- The part ties a robot's two-piece plastic body to its mast. Four are fitted, two on each side, 790 and 925 mm above the floor.
- Datum: the mast's axis; distances run sideways from it.
- Mast: 40 mm square tube of S235 steel with a 1.5 mm wall. The part stands on its side face.
- Front body half: a 13 mm post meets the part's front face 60 mm out. An M4 screw comes from behind into the post.
- Rear cover: a post meets the back face 80 mm out. Its M4 screw comes from behind, with the front half already in place, so no one can hold a nut.
- The body's side wall is at least 120 mm out.
- Load: a 200 N blow on the rear cover, 864 mm up, puts about 55 N on each upper part, 80 mm out, pushing forward.
- 48 a year.

A flat lug is enough: the posts meet its two faces, and the mast offers a flat face to weld it to. I cut it by laser from 3.04 mm S235, 24 mm high, reaching from the mast's face to 90 mm out.

The blow bends it at the weld. 55 N x 60 mm = 3,300 N mm on a section of 37 mm3 gives 89 MPa, well under the yield of 235, and the lug's own bending moves its end about 0.4 mm. The mast's 1.5 mm wall works harder. Half the moment goes to each side of the weld: 1,650 N mm on the 9 mm3 of a strip 24 mm high gives 183 MPa at most, still under 235. The wall's give adds up to 0.5 mm at the end.

The two holes differ because one M4 screw finds its thread in the post and the other in the lug. At 60 mm a 4.5 mm clearance hole lets a screw through into the front post. At 80 mm a 5.4 mm hole takes a pressed-in M4 nut, so the rear cover comes off with a key alone. The outer corners are rounded to 6 mm.

CAD program (CadQuery, mm):

```python
"""Torso tab, drawn lying flat: X runs out from the mast's axis, and Y is up on the robot."""

import cadquery as cq

PLATE_T = 3.04
CLEAR = {3: 3.4, 4: 4.5, 5: 5.5, 6: 6.6, 8: 9, 10: 11}  # ISO 273 medium
CLINCH_HOLE = {4: 5.4, 5: 6.4, 6: 8.7}  # self-clinching nuts
MAST_W = 40
TAB_END = 90
TAB_H = 24
TAB_FRONT = 60
TAB_BACK = 80


tab = (
    cq.Workplane("XY")
    .box(TAB_END - MAST_W / 2, TAB_H, PLATE_T)
    .translate(((TAB_END + MAST_W / 2) / 2, 0, 0))
    .edges("|Z and >X")
    .fillet(6)
)
for x, d in ((TAB_FRONT, CLEAR[4]), (TAB_BACK, CLINCH_HOLE[4])):
    tab = tab.cut(cq.Workplane("XY").center(x, 0).circle(d / 2).extrude(PLATE_T, both=True))

result = tab
```
